The fan of a floor robot blows out 1.05 l/s at the rear, and this part covers that outlet. It must keep fingers out and stand a kick. 100,000 a year.

Take the floor under the body's centre as datum. The opening is shared by two housing halves that close vertically at z = 30. It is 86.9 wide there and narrows by 2.2° per side both upward and downward, from z = 15.15 to 52.05, with 7.25 corner radii. The housing's outside has a radius of 124 at the seam and curves in above z = 39 to 116.8 at z = 57; its wall is 2 thick. Behind it, two ribs of the lower half stand 22° either side of the rear centre line, up to z = 36, with their ends at radius 120.

Air must leave freely through holes that no finger enters. There are 81 three-armed holes with arms 1.1 mm wide. Each opens about 6.3 mm², 510 mm² in all, so 1.05 l/s leaves at about 2 m/s if it spreads over them.

All holes run straight back, so ABS can be moulded with the tool opening along them, although the face is curved. The face follows the housing and stands 0.2 mm proud of it.

No screws are needed. A flange at each side, 1.5 mm thick, reaches about 4.5 mm behind the housing's wall. It lies between that wall and the rib at radius 120, so a kick is passed to the rib. Because the opening narrows both ways from the seam, the grille drops into the lower half and the upper half traps it.

The model, in FreeCAD:

```python
"""Grille."""

import math
import FreeCAD as App
import Part
from FreeCAD import Vector

WALL = 2
BODY_R = 124
UNDER_Z = 8
SEAM_Z = 30
BILGE_R = 7
SIDE_TOP = (123.85, 39)
SHOULDER_ARC = 28
CREASE = (116.8, 57.2)
GRILLE_W = 86.4
GRILLE_Z = (15.4, 51.8)
GRILLE_CORNER = 7
GRILLE_LEAN = 2.2
STAR_ROWS, STAR_COLUMNS, STAR_PITCH, STAR_Z, STAR_ARM = 7, 12, (6.6, 4.9), 19.3, (2.2, 1.1)
FLANGE_X, FLANGE_R, FLANGE_Z = (41.5, 48), (120.1, 121.6), (23, 38)


def lean(height, angle):
    return abs(height) * math.tan(math.radians(angle))


def turned(*corners):
    """A solid about z through corners (r, z); a third number is the radius of the arc that arrives there."""
    edges = []
    for a, b in zip(corners, corners[1:] + corners[:1]):
        start, end = Vector(a[0], 0, a[1]), Vector(b[0], 0, b[1])
        if len(b) == 3:
            chord = end - start
            sagitta = b[2] - math.sqrt(b[2] ** 2 - (chord.Length / 2) ** 2)
            outward = Vector(chord.z, 0, -chord.x).normalize()
            edges.append(Part.Arc(start, (start + end) * 0.5 + outward * sagitta, end).toShape())
        else:
            edges.append(Part.LineSegment(start, end).toShape())
    return Part.Face(Part.Wire(edges)).revolve(Vector(0, 0, 0), Vector(0, 0, 1), 360)


def side_profile(inset):
    """The body's side from the underside to the crease."""
    foot = BODY_R - 0.3
    return ((foot - BILGE_R, UNDER_Z + inset), (foot - inset, UNDER_Z + BILGE_R, BILGE_R - inset), (BODY_R - inset, SEAM_Z),
            (SIDE_TOP[0] - inset, SIDE_TOP[1]), (CREASE[0] - 0.82 * inset, CREASE[1] - 0.7 * inset, SHOULDER_ARC - inset))


def grille_window(gap):
    """The grille's outline as a prism through the rear wall."""
    half, (low, high) = GRILLE_W / 2 + gap, GRILLE_Z
    right = [(half - lean(SEAM_Z - low, GRILLE_LEAN), low - gap), (half, SEAM_Z), (half - lean(high - SEAM_Z, GRILLE_LEAN), high + gap)]
    outline = [Vector(x, 104, z) for x, z in right + [(-x, z) for x, z in right[::-1]]]
    window = Part.Face(Part.makePolygon(outline + outline[:1])).extrude(Vector(0, 60, 0))
    corners = [e for e in window.Edges if abs(e.CenterOfMass.y - 134) < 1 and abs(e.CenterOfMass.z - SEAM_Z) > 1]
    return window.makeFillet(GRILLE_CORNER + gap, corners)


def grille_skin(inset):
    return turned((0, UNDER_Z + inset), *side_profile(inset), (0, side_profile(inset)[-1][1]))


def grille_flanges(outer, inner=FLANGE_R[0]):
    ring = turned((inner, FLANGE_Z[0]), (outer, FLANGE_Z[0]), (outer, FLANGE_Z[1]), (inner, FLANGE_Z[1]))
    sides = [Part.makeBox(FLANGE_X[1] - FLANGE_X[0], 100, 40, Vector(x, 100, SEAM_Z - 20)) for x in (FLANGE_X[0], -FLANGE_X[1])]
    return ring.common(Part.makeCompound(sides))


def star_prism():
    """Three round-ended arms, one of them pointing down."""
    arm, width = STAR_ARM
    half = width / 2
    root = half / math.tan(math.radians(60))  # where neighbouring arms meet
    edges = []
    for angle in (-90, 30, 150):
        c, s = math.cos(math.radians(angle)), math.sin(math.radians(angle))
        a, b, tip, d, e = [Vector(u * c - v * s, 104, u * s + v * c) for u, v in
                           ((root, -half), (arm - half, -half), (arm, 0), (arm - half, half), (root, half))]
        edges += [Part.LineSegment(a, b).toShape(), Part.Arc(b, tip, d).toShape(), Part.LineSegment(d, e).toShape()]
    return Part.Face(Part.Wire(edges)).extrude(Vector(0, 30, 0))


stars = [((k - (STAR_COLUMNS - 1 - row % 2) / 2) * STAR_PITCH[0], STAR_Z + row * STAR_PITCH[1]) for row in range(STAR_ROWS) for k in range(STAR_COLUMNS - row % 2)]
star = star_prism()
skin, window = grille_skin(-0.2), grille_window(0)

grille = skin.cut(grille_skin(WALL)).common(window).removeSplitter()
rim = []
for edge in grille.Edges:
    middle = Part.Vertex(edge.valueAt((edge.FirstParameter + edge.LastParameter) / 2))
    if all(solid.Shells[0].distToShape(middle)[0] < 0.01 for solid in (skin, window)):
        rim.append(edge)
grille = grille.makeFillet(0.5, rim)

grille = grille.fuse(grille_flanges(FLANGE_R[1]))  # they lie behind the shells' walls
grille = grille.fuse(grille_flanges(BODY_R - 1).common(window)).removeSplitter()
grille = grille.cut([star.translated(Vector(x, 0, z)) for x, z in stars])

result = grille
Part.show(result)
```
